- Closes the cylinder of a glue valve and holds the micrometer that limits its stroke.
- Datum: the cylinder's top face, 33 mm square, with a 21 mm bore. A 21 x 1.5 O-ring lies round the bore in that face and needs a flat surface to seal on.
- M3 threads in the cylinder at (-12, -12) and (12, 12).
- Micrometer: M6 x 0.5 stem, 6 mm long, from above. Its 3 mm spindle reaches down to 11 mm below the datum, turns and slides, and must not leak air.
- Return spring: 12 mm outside, pushing up with 57 to 70 N. Its upper end belongs 4 mm below the datum, on the axis. The piston's 8.4 mm stem stands inside it, up to 13 mm below the datum with the valve shut, and guides it with 0.4 mm of play all round.
- Closing air enters 8 mm below the datum, at up to 7 bar.
- 300 a year.

Air at 7 bar over the 25 mm seal recess lifts the cap with about 340 N, and the shut spring adds 57 N. Two M3 screws share that at 200 N each, 40 MPa, so two diagonal screws are enough.

The cap is milled from 6061: a plate 33 mm square and 8 mm thick, with a 20.9 mm spigot that centres it in the bore. The spigot is 4 mm long, which puts its end where the spring should stop and keeps it above the air port.

Inside the spigot a 5.5 mm pocket holds a 3 x 1.5 O-ring round the spindle. Below it a 12.2 mm recess, 1 mm deep, takes a washer. The spring presses on that washer, so it holds the seal in with no further screw.

The M6 x 0.5 thread is 6.8 mm deep from above. Spigot, sealing face and seal pocket are cut in one set-up; the thread and the screws' counterbores are made from the other side.

CAD program (build123d, mm):

```python
"""Valve cap. The datum, the cylinder's top face, is at z = 123 (AIR_TOP), and +z points up."""

from dataclasses import dataclass, replace
from build123d import *

Z = Vector(0, 0, 1)
ADD = Mode.ADD
CUT = Mode.SUBTRACT
PITCH = {3: 0.5, 4: 0.7, 5: 0.8, 6: 1.0, 8: 1.25}
CLEARANCE = {3: 3.4, 4: 4.5, 5: 5.5, 6: 6.6, 8: 9.0}
COUNTERBORE = {3: 6.2, 4: 7.8, 5: 9.5, 6: 11.0, 8: 14.5}
SUNK_HEAD = 2.24  # times the thread, ISO 10642


@dataclass(frozen=True)
class Fixing:
    """A pattern of like screws. points: the mouths of the threads; way: where the shanks point; grip: from there back to the heads."""
    kind: str
    d: int
    length: int
    grip: float
    way: Vector
    points: list

    @property
    def name(self):
        return f"{self.kind} screw M{self.d}x{self.length}"

    @property
    def heads(self):
        return [Vector(p) - self.way * self.grip for p in self.points]

    def moved(self, place):
        return replace(self, way=heading(place, self.way), points=[spot(place, p) for p in self.points])


def spot(place, point):
    return (place * Location(Vector(point))).position


def heading(place, way):
    return spot(place, way) - place.position


def aim(point, way, x=None):
    return Location(Plane(origin=point, z_dir=way, x_dir=x))


THIN = 1.0
VALVE_W = 33
VALVE_BEVEL = 1.5
AIR_TOP = 123
CAP_TOP = 131
VALVE_CAP_FIX = Fixing("Cap", 3, 10, 4.5, -Z, [(-12, -12, AIR_TOP), (12, 12, AIR_TOP)])
MOUTH_D = 21
SPIGOT_Z = 119
NEEDLE_D = 3
GLAND_W = 2
GLAND_DEPTH = 1.25
SPRING_D = 12
MICROMETER_STEM = 6


def level(z):
    return Plane.XY.offset(z)


def outline(corners, plane=Plane.XY):
    """A sketch through corners (u, v) or (u, v, radius)."""
    if sum(a[0] * b[1] - b[0] * a[1] for a, b in zip(corners, [*corners[1:], corners[0]])) < 0:
        corners = corners[::-1]
    with BuildSketch(plane) as sketch:
        Polygon(*[c[:2] for c in corners], align=None)
        for u, v, radius in (c for c in corners if len(c) == 3 and c[2]):
            fillet(sketch.vertices().sort_by_distance((u, v, 0))[0], radius)
    return sketch.sketch


def mirrored(half):
    return [*half, *((-c[0], *c[1:]) for c in reversed(half))]


def rounds(d, points, way, length, mode=ADD):
    with Locations(*[aim(p, way) for p in points]):
        Cylinder(d / 2, length, align=(Align.CENTER, Align.CENTER, Align.MIN), mode=mode)


def disc(d, z0, z1, mode=ADD):
    rounds(d, [(0, 0, z0)], Z, z1 - z0, mode)


def drill(d, points, way, depth):
    rounds(d, points, way, depth, CUT)


def countersink(mouth, d, points, way):
    with Locations(*[aim(p, way) for p in points]):
        Cone(mouth / 2, d / 2 - 0.1, (mouth - d) / 2 + 0.1, align=(Align.CENTER, Align.CENTER, Align.MIN), mode=CUT)


def tap_drill(d, pitch):
    return round(d - pitch + 0.001, 1)


def blind_thread(d, points, way, depth, pitch=None):
    pitch = pitch or PITCH[d]
    drill(d, points, way, depth)
    drill(tap_drill(d, pitch), points, way, depth + 2 * pitch)


def clear(fixing, sunk=0):
    """Clearance holes through the grip, with counterbores or countersinks for the heads."""
    drill(CLEARANCE[fixing.d], fixing.points, -fixing.way, fixing.grip)
    if fixing.kind == "Sunk":
        countersink(SUNK_HEAD * fixing.d, CLEARANCE[fixing.d], fixing.heads, fixing.way)
    elif sunk:
        drill(COUNTERBORE[fixing.d], fixing.heads, -fixing.way, sunk)


VALVE_FLAT = VALVE_W / 2 - VALVE_BEVEL
VALVE_SECTION = mirrored([(VALVE_FLAT, -VALVE_W / 2), (VALVE_W / 2, -VALVE_FLAT), (VALVE_W / 2, VALVE_FLAT), (VALVE_FLAT, VALVE_W / 2)])


def valve_section(z):
    return outline(VALVE_SECTION, level(z))


with BuildPart() as part:
    extrude(valve_section(AIR_TOP), CAP_TOP - AIR_TOP)
    disc(MOUTH_D - 0.1, SPIGOT_Z, AIR_TOP)
    disc(SPRING_D + 0.2, SPIGOT_Z, SPIGOT_Z + THIN, CUT)  # the spring holds a washer under the seal of the micrometer's spindle
    disc(NEEDLE_D + 2 * GLAND_DEPTH, SPIGOT_Z, SPIGOT_Z + THIN + GLAND_W, CUT)
    disc(NEEDLE_D + 0.4, SPIGOT_Z, CAP_TOP, CUT)
    blind_thread(6, [(0, 0, CAP_TOP)], -Z, MICROMETER_STEM + 0.8, 0.5)
    clear(VALVE_CAP_FIX, sunk=4)

result = part.part
```
